The hood of our bench stirrer lifts off with its touchscreen, about 6 kg in all. This part joins the hood's lower front edge to the chamber's roof.

Measure y from the front face, z from the bench and x from the middle. The hood's sheet is 1.2 thick; it starts at z 396 and leans back 7° as it rises. Below it a fixed front skin, also 1.2 thick, ends at z 395.5. The roof's top face is z 371.5. Screws M4 come up through the roof at y 14, x −473, ±120, ±150, ±345, ±423, ±435, 357, 507 and 521, and need threads here.

Side walls stand at x ±562.5, and a cable lies at y 29 and beyond. A motor on the right wall, at x 517.5 to 557.5 and from z 411 up, reaches forward to y 23.85; the hood comes down in front of it. People press on the screen and lean on the front edge. The place is dry. We build 100 a year.

The part has to bridge from a leaning sheet to a level one and give fourteen threads. One folded strip of 1.5 mm 304 does that with two bends, and it welds well to a hood of the same steel.

Its upper leg runs 14 mm up behind the fascia at the same 7°, as a lap for spot welds. The middle leg stands against the back of the fixed skin from z 396 down to the roof, so a hand that leans on that band meets two sheets. The foot runs back to y 22, clear of the cable and, on its way down, 1.85 mm clear of the motor, and holds the clinch nuts in 5.4 mm holes at y 14.

The strip is 1080 mm long, which stops it 22.5 mm short of each side wall. The hood can then be lowered without catching the side walls.

The part in CadQuery (millimetres):

```python
"""Front rail. Welded behind the hood's lower edge, it backs the band over the opening and is screwed to the roof."""

import math
import cadquery as cq

SKIN_T = 1.2
CHASSIS_T = 1.5
LINTEL = 370
KNEE, LEAN = 396, 7  # the fascia's lower fold, its lean
ROOF_Z = LINTEL + CHASSIS_T
RAIL_L, RAIL_W, RAIL_LAP, RAIL_SCREW_Y = 1080, 22, 14, 14
RAIL_SCREWS = [(x, RAIL_SCREW_Y) for x in (-473, *(side * x for side in (-1, 1) for x in (120, 150, 345, 423, 435)), 357, 507, 521)]  # pan heads under the roof's front edge
CLINCH = {3: (4.2, 6.3, 1.5), 4: (5.4, 7.9, 2), 5: (6.4, 8.7, 2)}  # hole, body and height of self-clinching nuts

lean = math.radians(LEAN)


def knee(t):
    """The fascia's lower fold, t behind its outer face."""
    return (t, KNEE - t * math.tan(lean / 2))


def lip_end(t):
    """Upper end of the rail's lap, t behind the fascia's outer face."""
    y, z = knee(SKIN_T)
    depth = t - SKIN_T
    return (
        y + RAIL_LAP * math.sin(lean) + depth * math.cos(lean),
        z + RAIL_LAP * math.cos(lean) - depth * math.sin(lean),
    )


back = SKIN_T + CHASSIS_T
top = ROOF_Z + CHASSIS_T
near = [lip_end(SKIN_T), knee(SKIN_T), (SKIN_T, ROOF_Z), (RAIL_W, ROOF_Z)]
far = [lip_end(back), knee(back), (back, top), (RAIL_W, top)]

rail = (
    cq.Workplane("YZ", origin=(-RAIL_L / 2, 0, 0))
    .polyline(near + far[::-1])
    .close()
    .extrude(RAIL_L)
)

# bends have an inner radius of the sheet's thickness
for line, radius in ((near, 2 * CHASSIS_T), (far, CHASSIS_T)):
    for y, z in line[1:-1]:
        rail = rail.edges(cq.selectors.NearestToPointSelector((0, y, z))).fillet(radius)

rail = (
    rail.copyWorkplane(cq.Workplane("XY", origin=(0, 0, top)))
    .pushPoints(RAIL_SCREWS)
    .hole(CLINCH[4][0], 3)
)

result = rail
```
